Design the upper outer cover of a lobby robot. Heights are from the floor, positions from its centre, y rearward. It stands at 286 mm on a rounded oblong of 410 × 466 mm and ends at about 825 mm round a sloping cap, where a trim ring is bonded on. Inside, a door of 175 mm radius turns about the centre up to 779 mm. A bonded frame fills the doorway at the front, 278 mm wide at its sill, 448 mm up, and open to the top. M4 fixings wait at about (±114, 207) at 332 mm and (±63, 183) at 732 mm, and two more on the rear centreline, 38 mm above and below a 60 mm fan at 345 mm. A loudspeaker sits low at the front. An infrared camera works inside the doorway. A separate moulded hump sits on the rear shoulder; its two bosses stand at (±30, 168) on seats at 822 mm, and 2.9 mm tapping screws hold them from below. The shell is lowered from above, and people may lift the 45 kg robot by it. 2,000 yearly.

A lobby cover should show no seams, so this is one injection moulding in white ABS, 3.8 mm thick. It narrows upward, by at least 1.8 degrees at the sides, so the mould opens without a split down the body. At 750 mm the inside still clears the turning door by about 12 mm.

- The doorway opening runs out through the top edge, so the shell can pass down over what stands inside. Its lower corners are rounded to 45 mm, and a small notch in the sill centres the frame.
- A ledge round the top takes the trim ring. One hole and two slots place the ring's pins.
- Slides in the mould form 126 speaker holes of 2.6 mm and seven fan slots.
- Flat pads inside, 4.8 mm from the face, seat the fan's bracket.
- Four screw holes stand square to the curved wall, off the mould's direction, so they are drilled in a jig. Six screws share a lift at about 75 N each. All stand at the rear, some 200 mm behind the weight, so the upper two are also pulled inward at about 110 N each (441 N × 200 mm / 400 mm, halved). Under a 7.6 mm button head round a 5 mm hole that is about 4 MPa, which ABS bears.

The inside is sprayed black to keep stray light from the camera.

The model, in build123d:

```python
"""Body shell."""

import functools
import math
from build123d import *

PLAN_FULLNESS = 2.8
WALL, BODY_WALL = 3, 3.8
TOP_TILT = 5
SLOPE = math.tan(math.radians(TOP_TILT))
CHASSIS_Z = 80
BODY_Z = 286
SHOULDER_Z = 750
BODY_TOP = 825.5
BODY_FOOT, BODY_CHEST = (BODY_Z, 205, 233, 0, 0), (SHOULDER_Z, 190.5, 196.5, -8, 0)
SHOULDER_ROWS = [(775, 189.5, 194.3, -8.6, 0.03), (795, 187, 191.3, -10, 0.06), (810, 182, 186.5, -12, 0.078), (820, 175.5, 180.5, -14.5, 0.085), (BODY_TOP, 169, 174, -17, SLOPE)]
LEDGE = 7
RIM_SLOT = 1.6
PANEL_Z = 448
PANEL_HALF = 139
PANEL_FLARE = 0.021
PANEL_CORNER = 45
SILL_KEY = (4, 3)
GRILLE_Z, GRILLE_ROWS, GRILLE_COLUMNS, GRILLE_PITCH, GRILLE_D = 322, 4, 32, (8.5, 7), 2.6
HUMP_SCREWS, HUMP_SEAT = [(-30, 168), (30, 168)], 822
CHASSIS_T = 6
DECK_T = 4
DISC_T = 5
POST_LENGTH = 99
RISER_LENGTH = 166
UPRIGHT_LENGTH = 286
CHASSIS_TOP = CHASSIS_Z + CHASSIS_T
SHELF_Z = CHASSIS_TOP + POST_LENGTH
SHELF_TOP = SHELF_Z + DECK_T
DECK_Z = SHELF_TOP + POST_LENGTH
DECK_TOP = DECK_Z + DECK_T
FLOOR_Z = DECK_TOP + RISER_LENGTH
FLOOR_TOP = FLOOR_Z + DISC_T
ROOF_Z = FLOOR_TOP + UPRIGHT_LENGTH
ROOF_TOP = ROOF_Z + DISC_T
SHELL_SCREWS, SHELL_PAD, VENT_Z = [(0, -38), (0, 38)], BODY_WALL + 1, 345
CUT = Mode.SUBTRACT
UP = (Align.CENTER, Align.CENTER, Align.MIN)


def rod(d, z0, z1, at=((0, 0),), mode=Mode.ADD):
    with Locations(*[(x, y, z0) for x, y in at]):
        Cylinder(d / 2, z1 - z0, align=UP, mode=mode)


def bore(d, z0, z1, at=((0, 0),)):
    rod(d, z0, z1, at, CUT)


def peg(d0, d1, z0, z1, at=((0, 0),), mode=Mode.ADD):
    with Locations(*[(x, y, z0) for x, y in at]):
        Cone(d0 / 2, d1 / 2, z1 - z0, align=UP, mode=mode)


def ring_point(row, fullness, angle):
    z, a, b, middle, slope = (*row, 0, 0)[:5]
    c, s = math.cos(angle), math.sin(angle)
    r = (abs(c) ** fullness + abs(s) ** fullness) ** (-1 / fullness)
    return Vector(a * r * c, middle + b * r * s, z + slope * (middle + b * r * s))


def ring(row, fullness, count=32):
    return Wire([Edge.make_spline([ring_point(row, fullness, k * math.tau / count) for k in range(count)], periodic=True, parameters=list(range(count + 1)))])


def skin(rows, fullness=PLAN_FULLNESS, ruled=True):
    return Solid.make_loft([ring(row, fullness) for row in rows], ruled)


def inset(row, by, up=0):
    return (row[0] + up, row[1] - by, row[2] - by, *row[3:])


def between(low, high, z):
    return tuple(a + (b - a) * (z - low[0]) / (high[0] - low[0]) for a, b in zip(low, high))


def facing(row, angle):
    """The place on a ring at that angle from +x, its y pointing out."""
    a, b = (ring_point(row, PLAN_FULLNESS, math.radians(angle + by)) for by in (-0.1, 0.1))
    return Location(Plane((a + b) / 2, x_dir=a - b, z_dir=(0, 0, 1)))


def on_wall(low, high, z, rear=False):
    """The place on a shell's middle line at that height, its z pointing out and its y up the wall."""
    reach = lambda row: row[2] + (*row, 0)[3] * (1 if rear else -1)
    lean = math.degrees(math.atan2(reach(low) - reach(high), high[0] - low[0]))
    return Rot(0, 0, 180 * rear) * Pos(0, -reach(between(low, high, z)), z) * Rot(90 - lean, 0, 0)


VENT_PLACE = on_wall(BODY_FOOT, BODY_CHEST, VENT_Z, True)
BRACKET_T = 4
COVER_LEAN = 5
COVER_RISE = 40
FOOT_BRACKETS = [facing(inset(between(BODY_FOOT, BODY_CHEST, DECK_TOP), BODY_WALL + 0.2), 90 + by) for by in (32, -32)]
COVER_SCREW, FOOT_SCREW = (Rot(0, 0, 180) * Rot(90 - COVER_LEAN, 0, 0) * Pos(0, COVER_RISE, wall + 0.45) for wall in (WALL, BODY_WALL))
STAY_LEAN = 5.4
STAY_DROP = 26
STAYS = [facing(inset(between(BODY_FOOT, BODY_CHEST, ROOF_TOP + BRACKET_T), BODY_WALL + 0.15), 90 + by) * Rot(0, 180, 0) for by in (19, -19)]
STAY_SCREW = Rot(0, 0, 180) * Rot(90 + STAY_LEAN, 0, 0) * Pos(0, STAY_DROP, BODY_WALL + 0.28)
RIM_PINS = [ring_point(inset(SHOULDER_ROWS[-1], 3.3), PLAN_FULLNESS, math.radians(angle)) for angle in (15, 90, 165)]
BODY_SCREWS = [place * FOOT_SCREW for place in FOOT_BRACKETS] + [place * STAY_SCREW for place in STAYS]


@functools.cache
def body_skin(wall=0.0):
    rows = [between(BODY_FOOT, BODY_CHEST, BODY_Z - bool(wall)), BODY_CHEST, *SHOULDER_ROWS]
    near = [(rows[max(k - 1, 0)], rows[min(k + 1, len(rows) - 1)]) for k in range(len(rows))]
    leans = [math.atan2(a[1] - b[1], b[0] - a[0]) for a, b in near[:-1]] + [math.radians(75)]
    rows = [inset(row, wall * math.cos(t), -wall * math.sin(t)) for row, t in zip(rows, leans)]
    return skin(rows[:2]).fuse(skin(rows[1:], ruled=False)).solid()


def panel_half(z):
    return PANEL_HALF + PANEL_FLARE * (z - PANEL_Z)


@functools.cache
def body_outside():
    across, up = GRILLE_PITCH
    grille = [((i - (GRILLE_COLUMNS - 1 - j % 2) / 2) * across, GRILLE_Z + j * up) for j in range(GRILLE_ROWS) for i in range(GRILLE_COLUMNS - j % 2)]
    with BuildPart() as outside:
        add(body_skin())
        add(skin([inset(SHOULDER_ROWS[-1], LEDGE + 0.2, -6), inset(SHOULDER_ROWS[-1], LEDGE - 0.1, 3)]), mode=CUT)
        peg(7, 8.5, HUMP_SEAT, 845, HUMP_SCREWS, CUT)
        bore(3.2, HUMP_SEAT - 4, HUMP_SEAT + 1, HUMP_SCREWS)
        x, y, z = RIM_PINS[1]  # the top rim's middle pin stands in a hole, the outer two in slots that point at it
        peg(2.7, 3.1, z - 5, z + 1, [(x, y)], CUT)
        for pin in RIM_PINS[::2]:
            with BuildSketch(Plane(pin).offset(1).reverse()):
                SlotCenterToCenter(RIM_SLOT, 3.1, rotation=-math.degrees(math.atan2(y - pin.Y, x - pin.X)))
            extrude(amount=6, taper=2, mode=CUT)
        with BuildSketch(Plane.XZ.offset(100)) as panel:
            Polygon((-PANEL_HALF, PANEL_Z), (PANEL_HALF, PANEL_Z), (panel_half(850), 850), (-panel_half(850), 850), align=None)
            fillet(panel.vertices().group_by(Axis.Y)[0], PANEL_CORNER)
            with Locations((0, PANEL_Z)):
                Rectangle(SILL_KEY[0] + 0.4, 2 * SILL_KEY[1])
        extrude(amount=150, mode=CUT)
        with BuildSketch(Plane.XZ.offset(180)):
            with Locations(*grille):
                Circle(GRILLE_D / 2)
        extrude(amount=70, mode=CUT)
        with BuildSketch(Plane.XZ.offset(-210)):  # fan slots and screw holes
            with Locations((0, VENT_Z)):
                with GridLocations(0, 7, 1, 7):
                    SlotOverall(52, 3.5)
                with Locations(*[(x, y * 0.995 - 0.2) for x, y in SHELL_SCREWS]):
                    Circle(2.5)
        extrude(amount=-40, mode=CUT)
    return outside.part


@functools.cache
def body_room():
    with BuildPart() as pads:  # flat seats for the wall bracket
        with BuildSketch(Plane.YZ):
            with Locations(*[(y, -SHELL_PAD) for _, y in SHELL_SCREWS]):
                Polygon((-6, 0), (5, 0), (20, 1.2), (20, 2), (-6, 2), align=None)
        extrude(amount=7, both=True)
    with BuildPart() as room:
        add(body_skin(BODY_WALL))
        add(pads.part.moved(VENT_PLACE), mode=CUT)
        peg(11, 12, HUMP_SEAT - WALL, 845, HUMP_SCREWS, CUT)
    return room.part


with BuildPart() as shell:
    add(body_outside())
    add(body_room(), mode=CUT)
    with Locations(*BODY_SCREWS):  # for the M4 fixings at 332 and 732
        Cylinder(2.5, 4 * BODY_WALL, mode=CUT)

result = shell.part
```
